A bright silver frame is wanted round the lens of a toy drone's camera, both as trim and to take the knock when the camera is set face down. Its seat, the datum plane, is a dark face 16 x 10.9 mm centred on the optical axis and sunk over the middle 13.8 x 8.9 mm, with a slot at the middle of each short side, 1.1 mm wide, 2.5 mm high and 0.55 mm deep, centred 7.4 mm from the axis. The 7.6 mm lens barrel ends 0.1 mm behind the plane and must stay uncovered; make 200,000 a year.

Only the frame is to be silver, so it is a separate ABS moulding that can be sprayed in bulk. The dark face behind it then needs no masking. The frame's own glue face is masked, because glue on paint would hold only as well as the paint does.

The frame is 15.8 x 10.9 mm with a rim 1 mm wide, matching the border round the sunken area. It stands 1 mm ahead of the seat. That puts it 1.1 mm in front of the lens barrel, so a flat surface touches the frame first.

A key of 1.0 x 2.4 x 0.5 mm behind each short side enters its slot. The pair stops the frame from sliding or turning while the glue sets. A 0.15 mm chamfer breaks the outer front edge.

The part in CadQuery (millimetres):

```python
"""Bezel. The origin is on the optical axis, 10.6 behind the seat; the front faces -y and z is up."""

import cadquery as cq

WALL = 1.0
CAMERA_R = 1.1
BEZEL_Y = -10.6
BEZEL_W = 15.8
BEZEL_H = 10.9
BEZEL_KEY = (2.4, 0.5)  # height, depth


def bezel_keys():
    height, depth = BEZEL_KEY
    return (
        cq.Workplane("XZ", origin=(0, BEZEL_Y + depth, 0))
        .rarray(BEZEL_W - WALL, 1, 2, 1)
        .rect(WALL, height)
        .extrude(depth + 0.2)
    )


# the rim is one wall wide
opening = (
    cq.Workplane("XZ", origin=(0, BEZEL_Y, 0))
    .rect(BEZEL_W - 2 * WALL, BEZEL_H - 2 * WALL)
    .extrude(WALL)
    .edges("|Y")
    .fillet(0.3)
)
bezel = (
    cq.Workplane("XZ", origin=(0, BEZEL_Y, 0))
    .rect(BEZEL_W, BEZEL_H)
    .extrude(WALL)
    .edges("|Y")
    .fillet(CAMERA_R)
    .faces("<Y")
    .edges()
    .chamfer(0.15)
    .cut(opening)
    .union(bezel_keys())
)

result = bezel
```
